We need the bottom plate of an 83 kg indoor mobile robot, 50 a year. Datum: plate centre and top face, x lengthwise.

- Covers above it set the outline: 700 × 530 mm with 45 mm corner chamfers.
- Twelve 20 mm square posts, M5 thread in the end: (±284, ±252.5), (±337.5, ±195), (±115, ±252.5).
- Four castors below at (±256, ±196): four M5 screws on a 60 mm square, and a head 40 mm across that rises 16 mm. Each pushes up with as much as 400 N.
- Two wheels, 170 × 46 mm, at y = ±232. Axles are 33 mm above the plate and move 13 mm down, 10 mm up.
- Wheel guide rods, M5 in the end, at (±42, ±182). Each pair must be set parallel at assembly.
- A 200 mm wide tab on each side panel closes the wheel opening.

Battery rails, bumper bars and electrical boxes screw down on top with M5 and M4, to their drawings. The ground is 42 mm below the plate, so keep the underside as clear as you can.

Every neighbour meets this part on a flat face, so it can be one flat plate: 10 mm 6061-T6, laser-cut, then drilled, countersunk and tapped in a jig, and powder coated. No tooling is needed for 50 a year.

Ten millimetres gives the castor screws 10 mm of M5 thread, twice their diameter. It also takes the countersunk heads of the post screws from below, so none of these hangs under the plate.

The castor heads are taller than the plate is thick, so each gets a 41 mm hole right through. The wheel arches are 200.6 mm long, which leaves the panel's tab 0.3 mm at each end. They reach in to y = 204, 5 mm from the tyre. Their inner corners have an 8 mm radius.

The guide rods' holes are 5.5 mm for M5. That play lets each pair settle parallel in its carrier before the screws are tightened.

The part in CadQuery (millimetres):

```python
"""Floor plate. z = 0 is its underside; the brief's datum, the top face, is at z = 10."""

import cadquery as cq

CLEAR = {2.5: 2.9, 3: 3.4, 4: 4.5, 5: 5.5, 6: 6.6}
SINK = 2.24  # ISO 10642 head, in diameters
LENGTH, WIDTH, CORNER = 700, 530, 45
PLATE, SKIN, SKIN_BEND, SEAM = 10, 2.5, 4, 0.3
POST, SIDE_POST_X, END_POST_Y = 20, 284, 195
SIDE_POST_Y, END_POST_X = WIDTH / 2 - SKIN - POST / 2, LENGTH / 2 - SKIN - POST / 2
TAB_L = 200
BAR_SCREWS = (-160, -110, 110, 160)
RAIL_L = 200
RAIL_Y = 60
RAIL_SCREWS = (-80, 80)
KEEPER_LIP = 8
KEEPER_PLAY = 0.4
PANEL_POST_X = 115
WHEEL_W = 46
WHEEL_Y = 232
CARRIER_Y = 182
ROD_X = 42
CASTOR_X = 256
CASTOR_Y = 196
CASTOR_HOLES = 60
CASTOR_HEAD = 40


class Unit:
    """A bought box with an ear at each end: where it stands, its sizes and its screws"""

    def __init__(self, x, y, length, width, screw):
        self.x, self.y = x, y
        self.length, self.width = length, width
        self.screw = screw


EAR = 14
BATTERY_L = 200
BATTERY = Unit(END_POST_X - (BATTERY_L + EAR) / 2, 0, BATTERY_L, 180, 5)  # its rear ear lies on the bumper bar
WHEEL_DRIVER = Unit(-190, 0, 130, 97, 4)
CONTACTORS = Unit(58, 0, 44, 40, 4), Unit(-22, 0, 44, 40, 4)
SAFETY = Unit(-165, 140, 110, 68, 4)
FUSE_BOX = Unit(165, -205, 80, 44, 4)
BRANCH_FUSES = Unit(-42, -95, 80, 44, 4)
FLOOR_UNITS = (WHEEL_DRIVER, *CONTACTORS, SAFETY, FUSE_BOX, BRANCH_FUSES)


def four(x, y, at=(0, 0)):
    return [(at[0] + i * x, at[1] + j * y) for i in (-1, 1) for j in (-1, 1)]


SIDE_POSTS, END_POSTS = four(SIDE_POST_X, SIDE_POST_Y), four(END_POST_X, END_POST_Y)
PANEL_POSTS = four(PANEL_POST_X, SIDE_POST_Y)
BAR_PLACES = [(side * END_POST_X, y) for side in (-1, 1) for y in BAR_SCREWS]
KEEPER_X = BATTERY.x - BATTERY_L / 2 - EAR - KEEPER_PLAY + KEEPER_LIP - POST / 2
RAILS = [(END_POST_X - POST / 2 - 1 - RAIL_L / 2, y) for y in (-RAIL_Y, RAIL_Y)]
KEEPER_SCREWS = [(-KEEPER_LIP / 2, y) for y in (-RAIL_Y, RAIL_Y)]
BATTERY_BED = [(x + along, y) for x, y in RAILS for along in RAIL_SCREWS] + [(KEEPER_X + x, y) for x, y in KEEPER_SCREWS]
RODS, CASTORS = four(ROD_X, CARRIER_Y), four(CASTOR_X, CASTOR_Y)
CASTOR_SCREWS = [p for c in CASTORS for p in four(CASTOR_HOLES / 2, CASTOR_HOLES / 2, c)]


def ears(unit):
    """A unit's screws about its middle: four on a wide one, two on a narrow one."""
    x = (unit.length + EAR) / 2
    return four(x, unit.width / 2 - 12) if unit.width > 90 else [(-x, 0), (x, 0)]


def unit_screws(unit):
    return [(unit.x + x, unit.y + y) for x, y in ears(unit)]


# wheel arches
arches = (
    cq.Workplane("XY")
    .pushPoints([(0, -WIDTH / 2), (0, WIDTH / 2)])
    .rect(TAB_L + 2 * SEAM, WIDTH - 2 * WHEEL_Y + WHEEL_W + 10)
    .extrude(PLATE)
    .edges("|Z")
    .fillet(8)
)

plate = (
    cq.Workplane("XY")
    .rect(LENGTH, WIDTH)
    .extrude(PLATE)
    .edges("|Z")
    .chamfer(CORNER)
    .edges("|Z")
    .fillet(SKIN + SKIN_BEND)
    .cut(arches)
)

# post screws, countersunk in the underside
plate = (
    plate.faces("<Z")
    .workplane(origin=(0, 0, 0))
    .pushPoints(SIDE_POSTS + END_POSTS + PANEL_POSTS)
    .cskHole(CLEAR[5], SINK * 5, 90)
)

top = cq.Workplane("XY", origin=(0, 0, PLATE))
plate = (
    plate.copyWorkplane(top)
    .pushPoints(CASTORS)
    .hole(CASTOR_HEAD + 1)
    .copyWorkplane(top)
    .pushPoints(RODS)
    .hole(CLEAR[5])
    .copyWorkplane(top)
    .pushPoints(CASTOR_SCREWS + BAR_PLACES + BATTERY_BED)
    .hole(5)
)
for unit in FLOOR_UNITS:
    plate = plate.copyWorkplane(top).pushPoints(unit_screws(unit)).hole(unit.screw)

result = plate
```
